Four gear motors drive a remote robot through flexible shafts. One part must hold them, and the end of a fibre conduit, on a slotted profile.

Datum: profile's top face, on its centre line, in the plane of the gearheads' front faces. Forward is toward the shafts.
- Motor axes: 8.5 mm each side at height 53, and 16.5 mm each side at height 37.
- Motors: 13 mm diameter, 67 mm long, about 41 g. Front faces have a 3 mm shaft and two M1.6 threads on a 9.5 mm circle.
- A 10 mm adapter turns on each shaft from 5 mm forward.
- Conduit: 4 mm outside, on the centre line at height 20, pressing rearward with 0.9 N against a stop 7 mm forward. Its 2.3 mm sheath continues straight to the rear.
- Profile slots: 5.6 mm wide, 12.5 mm each side, for M4 nuts.
- A cover stands 25 mm to one side.
- Torque: 4 N mm a motor. Make 5 a year.

With 4 N mm a motor the forces are slight. What counts is that four axes and the conduit keep their places, so everything is one PA12 powder print.

Each motor slides from behind into a 13.3 mm bore, 27 mm long, which steadies it over 40 per cent of its length. It is screwed against a 4 mm front wall. The adapters pass 1 mm ahead of that wall and over the M1.6 heads, so these are sunk 1.7 mm, which leaves 2.3 mm of grip. Sleeves of 16 mm outside keep the lower motors 0.5 mm inside the cover's plane.

A 20 mm wide column carries the motors. A boss in front of it takes the conduit in a 4.4 mm seat, 10 mm deep. From the seat's floor a 3 mm hole lets the sheath through but stops the coil.

The base is 64 x 44 mm and 6.4 mm thick, with four M4 holes over the slots. Two tongues, 5.2 mm wide, enter the slots and line the holder up before the screws are tight.

CAD program (build123d, mm):

```python
"""Motor holder. x points to the rear, z up; the brief's datum lies at x = -83, y = 0, z = 25."""

from build123d import *

ABOVE = (Align.CENTER, Align.CENTER, Align.MIN)
BELOW = (Align.CENTER, Align.CENTER, Align.MAX)
SIDES = (1, -1)
OVERTURNED = Rot(180, 0, 0)
COIL_D = 4
PRINT_GAP = 0.2
LEAD_IN = 0.8
CELL = 25
SLOT_W = 5.6
TRIPOD_D = 6.35
DRIVES = [(-8.5, 78), (-16.5, 62), (8.5, 78), (16.5, 62)]  # y and z of the motors' axes
HOLDER_FROM, HOLDER_TO, HOLDER_D, HOLDER_WALL, HOLDER_COLUMN = -87, -56, 16, 4, 20
BASE_FROM, BASE_TO, BASE_W, BASE_T, BASE_SCREWS = -104, -40, 44, 6.4, (-97, -47)
TONGUE_L, TONGUE_H, HOLDER_WAIST = 25, 1.5, 49
CONDUIT_Z, CONDUIT_MOUTH, CONDUIT_SEAT, CONDUIT_BOSS, ARMOUR_HOLE = 45, -100, 10, 14, 3
MOTOR_D = 13
MOTOR_PCD = 9.5
MOTOR_SHAFT_D = 3
MOTOR_SCREW = 1.6
MOTOR_SCREW_GRIP = 2.3
MOTOR_SEAT = HOLDER_TO - HOLDER_FROM - HOLDER_WALL
CAP_HEADS = {1.6: (3, 1.6, 1.5), 3: (5.5, 3, 2.5), 4: (7, 4, 3), 5: (8.5, 5, 4), 6: (10, 6, 5), TRIPOD_D: (9.5, 6.35, 4.76)}  # ISO 4762 and ASME B18.3: across, high, key
CLEAR = {1.6: 1.8, 3: 3.4, 4: 4.5, 5: 5.5, 6: 6.6}


def facing(point, normal):
    """A place whose z points along normal."""
    return Location(Plane(point, z_dir=normal))


def bore(d, depth, lead=LEAD_IN):
    """Down from z = 0, with its lead-in."""
    with BuildPart(mode=Mode.PRIVATE) as tool:
        Cylinder(d / 2, depth, align=BELOW)
        Cone(d / 2, d / 2 + lead, lead, align=BELOW)
    return tool.part


def drive_frame(y, z):
    """On the gearhead's face; z points forward along the shaft, -y outward."""
    return Pos(HOLDER_FROM + HOLDER_WALL, y, z) * Rot(0, -90, 0) * Rot(0, 0, 180 * (y > 0))


with BuildPart() as holder:
    with BuildSketch(Plane.XY.offset(CELL)), Locations(((BASE_FROM + BASE_TO) / 2, 0)):
        RectangleRounded(BASE_TO - BASE_FROM, BASE_W, 4)
    extrude(amount=BASE_T)
    with Locations(*[((HOLDER_FROM + HOLDER_TO) / 2, side * CELL / 2, CELL) for side in SIDES]):
        Box(TONGUE_L, SLOT_W - 2 * PRINT_GAP, TONGUE_H, align=BELOW)  # tongues in the slots
    with BuildSketch(Plane.YZ.offset(HOLDER_FROM)):
        half = [(HOLDER_COLUMN / 2, CELL), (HOLDER_COLUMN / 2, HOLDER_WAIST), DRIVES[3], DRIVES[2]]
        Polygon(*half, *[(-y, z) for y, z in reversed(half)], align=None)
        with Locations(*DRIVES):
            Circle(HOLDER_D / 2)
    extrude(amount=HOLDER_TO - HOLDER_FROM)
    with BuildSketch(Plane.YZ.offset(CONDUIT_MOUTH)):
        with Locations((0, CONDUIT_Z)):
            Rectangle(CONDUIT_BOSS, CONDUIT_Z - CELL, align=(Align.CENTER, Align.MAX))
            Circle(CONDUIT_BOSS / 2)
    extrude(amount=HOLDER_FROM - CONDUIT_MOUTH)
    with Locations(facing((CONDUIT_MOUTH, 0, CONDUIT_Z), (-1, 0, 0))):
        CounterBoreHole(ARMOUR_HOLE / 2, COIL_D / 2 + PRINT_GAP, CONDUIT_SEAT, HOLDER_TO - CONDUIT_MOUTH)
    with Locations(*[drive_frame(*d) for d in DRIVES]):
        with Locations(Pos(0, 0, -MOTOR_SEAT) * OVERTURNED):
            add(bore(MOTOR_D + 0.3, MOTOR_SEAT, 0.4), mode=Mode.SUBTRACT)
        Cylinder(MOTOR_SHAFT_D / 2 + 0.5, HOLDER_WALL, align=ABOVE, mode=Mode.SUBTRACT)
        with Locations(*[(side * MOTOR_PCD / 2, 0, HOLDER_WALL) for side in SIDES]):
            CounterBoreHole(CLEAR[MOTOR_SCREW] / 2, CAP_HEADS[MOTOR_SCREW][0] / 2 + PRINT_GAP, HOLDER_WALL - MOTOR_SCREW_GRIP, HOLDER_WALL)
    with Locations(*[(x, side * CELL / 2, CELL + BASE_T) for x in BASE_SCREWS for side in SIDES]):
        Hole(CLEAR[4] / 2, BASE_T)

result = holder.part
```
